- Joins a speedometer cable's casing to the gauge and carries the upper end of its spinning core.
- Datum: the flat end of the gauge's neck. The neck is M12 x 1 outside with a 7.5 mm bore.
- Coupling nut: 10 mm long, 11 mm inside its thread. Its rear wall, 1.2 mm thick with an 8.4 mm hole, pulls this part against the neck. At least 4 turns must engage, and the nut must slide back clear of the joint.
- Core: 3.2 mm, with a collar 4.75 mm across and 4.5 mm long, whose underside must run 2.45 mm short of the datum. The core hangs there, about 0.6 N, at 2,280 rpm.
- Core and collar must draw out toward the gauge side.
- Casing: 6.5 mm jacket, which can be stripped, on a steel coil 5.2 mm outside and 3.55 inside. The core needs 0.15 mm of play in it.
- 150 N pull, rain. 40,000 a year.

The nut and the collar share one short end, so I work from the neck backwards. A 10.4 mm flange, 4.3 mm long, fits inside the nut's thread. The nut pulls on its rear face, and the neck meets its front after 4.5 turns. A 7 mm nose, 2.5 mm long, centres the joint in the neck's bore.

The collar runs in a 5 mm pocket, 5 mm deep and open at the nose, so it lifts straight out. The pocket's floor has a 3.5 mm hole: the core passes and the collar does not.

Behind the flange an 8.2 mm tube takes 19 mm of casing. A hexagon crimp, 7.6 mm across flats, closes it on jacket and bare coil over a 3.4 mm mandrel. It ends 10.5 mm behind the flange, which leaves the nut 9.3 mm to slide back; the crimp's corners stop it there.

The steel is C10C, cold-formed for its ductility and zinc plated.

The part in OpenSCAD (millimetres):

```openscad
// Upper ferrule. z = 0 is its open rear end, and z runs toward the gauge; the datum, the flat end of the neck, lies at z = 25.8.

$fn = 96;
eps = 0.01;

SLIP = 0.1;
EDGE = 0.3;
CASING_D = 6.5;

// from a ferrule's open end
FERRULE_D = 8.2;
CRIMP_FLATS = 7.6;
CRIMP_FROM = 1.5;
CRIMP_TO = 11;

JACKET_END = 5;
CASING_SEAT = 19;

// as formed, and as crimped
JACKET_BORE = CASING_D + SLIP;
COIL_BORE = 5.45;
JACKET_CRIMP = 6.3;
COIL_CRIMP = 5.1;

UPPER_TUBE = 21.5;

// the flange meets the end of the gauge's neck, and the nose enters its bore
LIP_D = 10.4;
LIP_T = 4.3;
NOSE_D = 7;
NOSE_LENGTH = 2.5;
UPPER_LENGTH = UPPER_TUBE + LIP_T + NOSE_LENGTH;

// the collar runs on the floor of an open pocket, so the core draws out
POCKET_D = 5;
POCKET_Z = UPPER_LENGTH - 5;
GUIDE_BORE = 3.5;

crimped = true;

lip_top = UPPER_TUBE + LIP_T;

// A cylinder on the z axis.
module rod(d, z0, z1) {
    translate([0, 0, z0])
        cylinder(d = d, h = z1 - z0);
}

// The outside of the tube that takes the casing; the hexagon die closes it on the jacket and on the bare coil.
module ferrule_tube(crimped) {
    if (crimped) {
        rod(FERRULE_D, 0, CRIMP_FROM);
        translate([0, 0, CRIMP_FROM])
            cylinder(d = CRIMP_FLATS / cos(30), h = CRIMP_TO - CRIMP_FROM, $fn = 6);
        rod(FERRULE_D, CRIMP_TO, lip_top);
    } else {
        rod(FERRULE_D, 0, lip_top);
    }
}

// The bore for the casing, open at z = 0.
module casing_bore(crimped) {
    if (crimped) {
        rod(JACKET_BORE, -eps, CRIMP_FROM);
        rod(JACKET_CRIMP, -eps, JACKET_END);
        rod(COIL_CRIMP, -eps, CASING_SEAT);
        rod(COIL_BORE, CRIMP_TO, CASING_SEAT);
    } else {
        rod(JACKET_BORE, -eps, JACKET_END);
        rod(COIL_BORE, -eps, CASING_SEAT);
    }
}

// The nose, chamfered at its tip; its core runs back through the whole ferrule.
module nose() {
    hull() {
        rod(NOSE_D, 0, UPPER_LENGTH - EDGE);
        rod(NOSE_D - 2 * EDGE, 0, UPPER_LENGTH);
    }
}

module ferrule() {
    difference() {
        union() {
            ferrule_tube(crimped);
            rod(LIP_D, UPPER_TUBE, lip_top);
            nose();
        }
        casing_bore(crimped);
        rod(GUIDE_BORE, CRIMP_TO, UPPER_LENGTH);
        rod(POCKET_D, POCKET_Z, UPPER_LENGTH + eps);
    }
}

ferrule();
```
